A restaurant robot has two sprung drive wheels, each on a swing arm that rocks 5.5° either way on a steel pin. This part holds the pin above the chassis plate.

- Pin: 12 mm diameter, 56 mm long, axis level and 18.5 mm above the plate. It has a groove 6 mm wide and 10.5 mm in diameter at mid-length. It must neither turn nor creep, as the arm's own bushes do the turning.
- The arm's two bush flanges face each other 36.5 mm apart and locate on this part sideways.
- Plate, measured from the point under the pin's middle: four 6.6 mm holes at ±11 mm along the pin and ±15 mm across it, and two 4 mm holes at ±15 mm across it, on the centre line.
- Load at the pin: up to 190 N fore and aft, reversing, together with up to 170 N upward.
- The pin must stay square to the direction of travel.
- Indoors, near wet floors. 600 a year.

The arm needs a square, stiff seat between its bush flanges, so a plain block does the job. I saw it from mild steel flat bar, mill the two thrust faces and zinc-plate it. It is 36 mm wide, which leaves about 0.25 mm to each flange.

The 12 mm bore is reamed through at 18.5 mm. An M6 set screw from the top enters the pin's groove and stops it turning or creeping. The block is 36 mm high, leaving 11.5 mm of metal above the bore for that thread.

Four blind M6 threads, 14 mm deep, take screws from under the plate. The plate's holes have 0.6 mm of clearance, so screws alone would let the block sit askew. Two 4 mm holes, 10 mm deep, take spring pins that aim it. At 44 mm long, the block leaves 4 mm of wall outside the M6 threads.

The part in OpenSCAD (millimetres):

```openscad
// Pivot block.

$fn = 96;

eps = 0.01;

SIDES = [1, -1];
CORNERS = [[1, -1], [-1, -1], [1, 1], [-1, 1]];
PITCH = [[3, 0.5], [4, 0.7], [5, 0.8], [6, 1], [8, 1.25]];
T_PLATE = 9.53;
GROUND_CLEAR = 20;
CHASSIS_TOP = GROUND_CLEAR + T_PLATE;
EDGE = 0.5;
PIVOT_Z = 48;
PIN_D = 12;
BLOCK = [36, 44, 36];
BLOCK_HOLES = [22, 30];
BLOCK_PIN = [4, 16, 0.8];  // two spring pins aim the block, ISO 8752: diameter, length, wall
BLOCK_PIN_DEEP = 10;
BLOCK_PINS = [for (s = SIDES) [0, s * BLOCK_HOLES[1] / 2]];
M6_THREAD = 14;

width = BLOCK[0];
length = BLOCK[1];
height = BLOCK[2];

function grid(size) = [for (c = CORNERS) [size[0] / 2 * c[0], size[1] / 2 * c[1]]];

function core(d) = round((d - lookup(d, PITCH) + 0.01) * 10) / 10;

// A drilled hole that runs down from z = 0, with the drill's point.
module blind_hole(d, depth) {
    rotate_extrude()
        polygon([[0, eps], [0, -depth - 0.3 * d], [d / 2, -depth], [d / 2, eps]]);
}

// A blind thread that runs down from z = 0; the core hole goes three pitches further.
module tapped_hole(d, depth) {
    translate([0, 0, -depth])
        cylinder(d = d, h = depth + eps);
    blind_hole(core(d), depth + 3 * lookup(d, PITCH));
}

// The pivot pin's hole along z, centred, with a chamfer at both mouths.
module pivot_hole() {
    r = PIN_D / 2;
    end = width / 2;
    rotate_extrude()
        polygon([
            [0, -end - eps],
            [r + EDGE + eps, -end - eps],
            [r, -end + EDGE],
            [r, end - EDGE],
            [r + EDGE + eps, end + eps],
            [0, end + eps]
        ]);
}

difference() {
    translate([-width / 2, -length / 2, 0])
        cube(BLOCK);

    translate([0, 0, PIVOT_Z - CHASSIS_TOP])
        rotate([0, 90, 0])
            pivot_hole();

    // set screw
    translate([0, 0, PIVOT_Z - CHASSIS_TOP])
        cylinder(d = 6, h = height - PIVOT_Z + CHASSIS_TOP + eps);

    for (p = grid(BLOCK_HOLES))
        translate(p)
            rotate([180, 0, 0])
                tapped_hole(6, M6_THREAD);

    for (p = BLOCK_PINS)
        translate(p)
            rotate([180, 0, 0])
                blind_hole(BLOCK_PIN[0], BLOCK_PIN_DEEP);
}
```
